Cables rise through the deck of a turning robot column and divide there, some into a window in the column's back, the rest sideways into a conduit. Design the cover over this place. Take the deck's top and the column's back face as datums. The deck opening reaches 50 mm back from the column and 93 mm to the left of the middle, seen from behind; the window is 160 mm wide and ends 81 mm up. The conduit's rubber sleeve needs a 50 mm hole in the right side wall, centred 34 mm from the column and 37 mm up. Two M5 threads in the deck lie 84 mm from the column, 40 mm each side of the middle, and are reached only from above. The cables are sheathed, so seams may stay open. Somebody may pull at the top with 100 N. The need is 1,500 a year.

One blank of 2 mm aluminium 5052-H32, laser-cut and bent, makes the whole cover: back, top, two sides and a foot. The alloy bends over a 2 mm inner radius without cracking. Open seams are allowed, so the corners have relief gaps and need no welding.

The cover is 194 mm wide, 99 mm high and 74 mm deep. It spans window and deck opening, and ends 1 mm short of the column.

The foot is bent outward, because both screws must be reached from above with the cover in place. It is 110 mm wide and 17 mm long. A pull of 100 N at the top makes 9.9 N m at this bend, or 135 MPa, below the alloy's yield of about 195.

The 50 mm hole leaves 8 mm of side wall towards the column.

The part in build123d (millimetres):

```python
"""Junction box. The deck's top is at z = 505 and the column's back at x = -228; seen from behind, y runs to the left."""

from dataclasses import dataclass
from build123d import *

EDGE_BREAK = 0.3  # of the cut edges that a hand or a cable meets; those that the tumbler breaks are drawn square
PITCH = {3: 0.5, 4: 0.7, 5: 0.8, 6: 1, 8: 1.25, 10: 1.5, 12: 1.75, 16: 2, 20: 2.5}
TAP_DRILL = {3: 2.5, 4: 3.3, 5: 4.2, 6: 5, 8: 6.8, 10: 8.5, 12: 10.2, 16: 14, 20: 17.5}
CLEAR = {3: 3.4, 4: 4.5, 5: 5.5, 6: 6.6, 8: 9, 10: 11, 12: 13.5, 16: 17.5, 20: 22, 24: 26}
X, Y, Z = Vector(1, 0, 0), Vector(0, 1, 0), Vector(0, 0, 1)
CUT = Mode.SUBTRACT


def facing(way, x=0, y=0, z=0):
    """The plane through a point that looks that way."""
    return Plane((x, y, z), Y if abs(way.X) > 0.9 else X, way)


def outline(*points):
    """A sketch through the corners (u, v) or (u, v, radius)."""
    with BuildSketch() as s:
        Polygon(*[p[:2] for p in points], align=None)
        for u, v, r in (p for p in points if len(p) == 3):
            fillet(s.vertices().sort_by_distance((u, v, 0))[0], r)
    return s.sketch


def turned(*profile, on=Plane.XY):
    """The profile (r, z) revolved about the plane's normal."""
    with BuildPart() as p:
        revolve(Plane.XZ * outline(*profile), Axis.Z)
    return on * p.part


def tube(d, bore, z0, z1, on=Plane.XY):
    return turned((bore / 2, z0), (d / 2, z0), (d / 2, z1), (bore / 2, z1), on=on)


@dataclass(frozen=True)
class Holes:
    """Like holes in one face. depth: of the thread or the full diameter; sink: a counterbore (across, deep); above: how far it clears over the face; fine: a fine thread's pitch; broken: its mouth lies open, and has a chamfer."""
    on: Plane
    at: tuple
    d: float
    depth: float
    tapped: bool = False
    through: bool = False
    reamed: bool = False
    sink: tuple = (0, 0)
    above: float = 0
    fine: float = 0
    broken: bool = False

    @property
    def pitch(self):
        return self.fine or PITCH[self.d]

    @property
    def drilled(self):
        return self.depth + (3 * self.pitch if self.tapped and not self.through else 0)

    @property
    def core(self):
        if self.tapped:
            return self.d - self.fine if self.fine else TAP_DRILL[self.d]
        return round(self.d) - (0.2 if self.d < 13 else 0.5) if self.reamed else self.d

    def places(self, frame, lift=0):
        """Where the screws' heads bear."""
        return [frame * self.on.location * Pos(u, v, lift - self.sink[1]) for u, v in self.at]

    def threads(self):
        return [dict(male=False, d=self.d, pitch=self.pitch, to=self.on.from_local_coords((u, v, -self.depth)), **{"from": self.on.from_local_coords((u, v, 0))}) for u, v in self.at]


def drill(*rows):
    """Cuts the holes in the piece that is being built."""
    for h in rows:
        r, core, rim = h.d / 2, h.core / 2, max(h.sink[0], h.d) / 2
        mouth = [(0, h.above), *([(rim + EDGE_BREAK, 0), (rim, -EDGE_BREAK)] if h.broken else [(rim, h.above)]), *[(rim, -h.sink[1]), (r, -h.sink[1])] * (rim > r)]
        run_out = [(core, -z) for z in sorted({h.depth, h.drilled}) if core < r and not h.through]
        bit = turned(*mouth, (r, -h.depth), *run_out, (0, -h.drilled - (0 if h.through else 0.6 * core)))
        add([h.on.location * Pos(u, v) * bit for u, v in h.at], mode=CUT)


SLEEVE_D = 50
DECK_Z = 505  # the deck's top
COLUMN_BACK = -228
JUNCTION_BACK, JUNCTION_HALF, JUNCTION_TOP, JUNCTION_T, JUNCTION_LIP = -303, 97, 604, 2, (17, 55)  # the lip: long, half wide
JUNCTION_FRONT = COLUMN_BACK - 1
JUNCTION_BOLTS = ((-312, 40), (-312, -40))
JUNCTION_PORT = facing(-Y, -262, -JUNCTION_HALF, 542)
JUNCTION_HOLES = Holes(facing(-Z, z=DECK_Z), JUNCTION_BOLTS, CLEAR[5], JUNCTION_T, through=True)

t, x0, x1, y, z0, z1 = JUNCTION_T, JUNCTION_BACK, JUNCTION_FRONT, JUNCTION_HALF, DECK_Z, JUNCTION_TOP
gap = 2 * t + 0.5
with BuildPart() as p:
    extrude(Plane.XY.offset(z0 + gap) * outline((x1, -y), (x1, t - y), (x0 + t, t - y, t), (x0 + t, y - t, t), (x1, y - t), (x1, y), (x0, y, 2 * t), (x0, -y, 2 * t)), z1 - z0 - 2 * gap)
    extrude(Plane.XZ * outline((x0, z0 + gap), (x0 + t, z0 + gap), (x0 + t, z1 - t, t), (x1, z1 - t), (x1, z1), (x0, z1, 2 * t)), y - gap, both=True)
    lip = x0 - JUNCTION_LIP[0]
    extrude(Plane.XZ * outline((lip, z0), (x0 + t, z0, 2 * t), (x0 + t, z0 + gap), (x0, z0 + gap), (x0, z0 + t, t), (lip, z0 + t)), JUNCTION_LIP[1], both=True)  # outward, to reach its screws
    add(tube(SLEEVE_D, 0, -t, 0, JUNCTION_PORT), mode=CUT)
    drill(JUNCTION_HOLES)

result = p.part
```
